Please design the lid that closes a motor drum on a sensor table and carries the fixed half of its ring motor. Zero is the drum's open end; plus is outward.

The drum is 47 mm outside and 38 mm inside, with four M2 holes at 21 mm radius, at 45° to x. The motor's stator seats at −2 mm on a 28 mm flange. It is centred by its 18 mm bore and held by four M2 screws at 11.5 mm radius, also at 45°, which reach 3 mm into your part. A 14 mm nut turns in the middle and ends at −2 mm.

The motor's spring pushes outward with 60 N, and the motor reacts 0.2 N m. When the drum swings past its base, there is room for 3 mm above zero at the rim and 6 mm within 15 mm radius. Dry rooms; 100 a year.

The stator must run true to the shaft, so drum spigot, stator seat and stator pilot are turned in one chucking, from 7075. The spigot is 37.94 mm, 0.06 mm free in the drum. The pilot is 17.98 mm and 1 mm long.

The rim is 2 mm thick and takes flush countersunk screws, each with 15 N of the spring's 60 N. The middle is crowned to 3.5 mm. The stator's tapped holes start at −2 mm and are drilled 4.3 mm deep, to +2.3 mm, so they would break through a flat 2 mm lid. Under the crown 0.9 mm remains above the drill point.

A pocket 15.4 mm across leaves the turning nut 0.7 mm all round and 1 mm at its end. Crown and rim both stay inside the room for the swing.

The part in CadQuery (millimetres):

```python
"""Motor cap. The drum's open end, the brief's zero, lies at z = 26.5 here; +z is outward."""

import math
import cadquery as cq

EDGE = 0.3  # edge break and lead-in
PITCH = {2: 0.4, 2.5: 0.45, 3: 0.5, 4: 0.7, 5: 0.8}
CLEAR = {2: 2.2, 2.5: 2.7, 3: 3.4, 4: 4.5}
HEAD_CONE = {2: 4.4, 2.5: 5.5, 3: 6.3}  # where the head's cone would meet its face: the ISO 15065 countersink
SINK_D = {2: 4, 2.5: 6, 3: 6.3}  # the countersink is no wider than this
DRUM_R, DRUM_END = 23.5, 26.5
DRUM_BORE = 38
CAP_T, CROWN_H, CROWN_FOOT_R, CROWN_R, CAP_SCREW_R = 2, 1.5, 18.7, 14.5, 21
SEAM = 0.2
CAP_SPIGOT_H = 0.8
CAP_PLAY = 0.06
PILOT_PLAY = 0.02  # on the diameter of the stator's pilot
STATOR_SEAT_Z, STATOR_T, STATOR_BORE, STATOR_FLANGE_D, STATOR_SCREW_R = 24.5, 2, 18, 28, 11.5
STATOR_PILOT_H, STATOR_SCREW_L, NUT_ROOM_D, NUT_ROOM_Z = 1, 5, 15.4, 25.5


def square(radius, z, tool, start=45):
    """The tool at four places on a bolt circle at height z."""
    return (
        cq.Workplane("XY", origin=(0, 0, z))
        .polarArray(radius, start, 360, 4)
        .eachpoint(lambda loc: tool.val().moved(loc))
    )


def turned(*points):
    """A (radius, height) outline revolved about z."""
    return cq.Workplane("XZ").polyline(points).close().revolve(360, (0, 0, 0), (0, 1, 0))


def tap_depths(d, screw):
    """Full thread and drilled depth of a blind hole that a screw enters so far."""
    return round(screw + 1.5 * PITCH[d], 1), round(screw + 3.2 * PITCH[d], 1)


def drill_point(d):
    return d / 2 / math.tan(math.radians(70))


def tapped_hole(d, screw):
    """A tapped hole from z = 0 up, with its drill's point."""
    thread, depth = tap_depths(d, screw)
    core = d - PITCH[d]
    return turned((0, 0), (d / 2, 0), (d / 2, thread), (core / 2, thread), (core / 2, depth), (0, depth + drill_point(core)))


def countersunk_hole(d, depth):
    """A clearance hole from z = 0 down that takes a flat head flush."""
    cone, mouth, hole = HEAD_CONE[d] / 2, SINK_D[d] / 2, CLEAR[d] / 2
    return turned((0, d / 2), (mouth, d / 2), (mouth, mouth - cone), (hole, hole - cone), (hole, -depth), (0, -depth))


def cap(*inside):
    """A crowned drum cap on its spigot; inside runs from the spigot's end to the axis."""
    spigot, foot, rim = (DRUM_BORE - CAP_PLAY) / 2, DRUM_END - CAP_SPIGOT_H, DRUM_END + CAP_T
    lid = turned((0, rim + CROWN_H), (CROWN_R, rim + CROWN_H), (CROWN_FOOT_R, rim), (DRUM_R - EDGE, rim), (DRUM_R, rim - EDGE),
                 (DRUM_R, DRUM_END + SEAM), (DRUM_R - SEAM, DRUM_END), (spigot, DRUM_END), (spigot, foot + EDGE), (spigot - EDGE, foot), *inside)
    return lid.cut(square(CAP_SCREW_R, rim, countersunk_hole(2, CAP_T)))


foot, pilot, tip = DRUM_END - CAP_SPIGOT_H, (STATOR_BORE - PILOT_PLAY) / 2, STATOR_SEAT_Z - STATOR_PILOT_H
lid = cap((STATOR_FLANGE_D / 2, foot), (STATOR_FLANGE_D / 2, STATOR_SEAT_Z), (pilot, STATOR_SEAT_Z), (pilot, tip + EDGE), (pilot - EDGE, tip),
          (NUT_ROOM_D / 2, tip), (NUT_ROOM_D / 2, NUT_ROOM_Z), (0, NUT_ROOM_Z))

result = lid.cut(square(STATOR_SCREW_R, STATOR_SEAT_Z, tapped_hole(2, STATOR_SCREW_L - STATOR_T)))
```
